An air manifold with two ejectors has to hang on the open end of a steel arm, a square tube of 60 × 60 × 3 mm. Take the tube's axis as datum, x to the right and z up, looking out of the tube. The plate is joined to the tube for good.

The manifold bears on the plate's outer face. It reaches from x −87 to 28 and from z −58 to 24, and has 6.6 mm holes at (−80, 16), (−80, −51) and (−13, −51). Two fittings, 14 mm hexagon, project from it into the tube at x ±12, z 2. Its inlet boss, 21 mm across and 7 mm high, sits at (−65, −30). The boss must come through, so that a spanner gets at its fitting.

Manifold and ejectors weigh 1.2 kg, and an end stop jerks them outward with 65 N. 12 a year.

The boss sets the thickness: 7 mm high, it has to stand proud. A 6 mm plate leaves 1 mm, and still gives M6 screws a thread as long as their diameter.

S235 welds to the arm. The outline, 120 × 84 mm with a step at the lower right, is laser-cut. Threads are tapped after welding, so heat and spatter don't spoil them.

To the left the plate stands 60 mm out from the tube. The 65 N jerk, 50 mm from the tube's wall, gives 65 × 50 / 504 = 6 MPa.

One window of 44 × 22 mm passes both fittings, with about 2 mm to spare at the sides. The boss has a 22 mm hole, and a spare 18 mm hole lies above it. The top edge stays level with the manifold's, so a narrow gap remains under the tube's upper wall.

CAD program (build123d, mm):

```python
"""Upright plate."""

from functools import cache
from build123d import *

ARM = 60
UPRIGHT_T, UPRIGHT_X, UPRIGHT_Z, UPRIGHT_STEP = 6, (-90, 30), (-60, 24), -5
INLET, SPARE_HOLE = (-65, -30), (-65, 1)  # x, z from the arm's axis
MANIFOLD_SCREWS = [(-80, 16), (-80, -51), (-13, -51)]
EJECTOR_PITCH = 24
VACUUM_Z = 2
X, Y, Z = Vector(1, 0, 0), Vector(0, 1, 0), Vector(0, 0, 1)
DOWN = (Align.CENTER, Align.CENTER, Align.MAX)


def at(point, up=Z, ahead=None):
    """A place: the piece's z along up, its x along ahead."""
    up = Vector(up)
    return Location(Plane(Vector(point), x_dir=ahead or (Y if abs(up.X) > 0.9 else X), z_dir=up))


def level(points, z):
    return [(x, y, z) for x, y in points]


def drill(points, out, d, depth):
    """Holes from the face that looks along out."""
    with Locations(*[at(p, out) for p in points]):
        Cylinder(d / 2, depth, align=DOWN, mode=Mode.SUBTRACT)


def rounded(*corners):
    """An outline through corners (x, y) or (x, y, radius), counter-clockwise."""
    with BuildSketch() as outline:
        Polygon(*[c[:2] for c in corners], align=None)
        for x, y, radius in (c for c in corners if len(c) > 2):
            fillet(outline.vertices().sort_by_distance((x, y, 0))[0], radius)
    return outline.sketch


def panel(width, height, radius, x=0, y=0):
    with BuildSketch() as outline:
        with Locations((x, y)):
            RectangleRounded(width, height, radius)
    return outline.sketch


@cache
def make_upright_plate():
    """Closes the arm and carries the air manifold; origin on the arm's axis.

    Drawn flat: y is the brief's z, and z = 0 is the outer face, where the manifold bears.
    """
    (left, right), (low, top) = UPRIGHT_X, UPRIGHT_Z
    with BuildPart() as plate:
        extrude(rounded((left, low, 3), (UPRIGHT_STEP, low, 3), (UPRIGHT_STEP, -ARM / 2, 3), (right, -ARM / 2, 3), (right, top, 3), (left, top, 3)), amount=UPRIGHT_T)
        extrude(panel(EJECTOR_PITCH + 20, 22, 8, y=VACUUM_Z), amount=UPRIGHT_T, mode=Mode.SUBTRACT)
        drill(level([INLET], UPRIGHT_T), Z, 22, UPRIGHT_T)
        drill(level([SPARE_HOLE], UPRIGHT_T), Z, 18, UPRIGHT_T)
        drill(level(MANIFOLD_SCREWS, UPRIGHT_T), Z, 6, UPRIGHT_T)
    return plate.part


result = make_upright_plate()
```
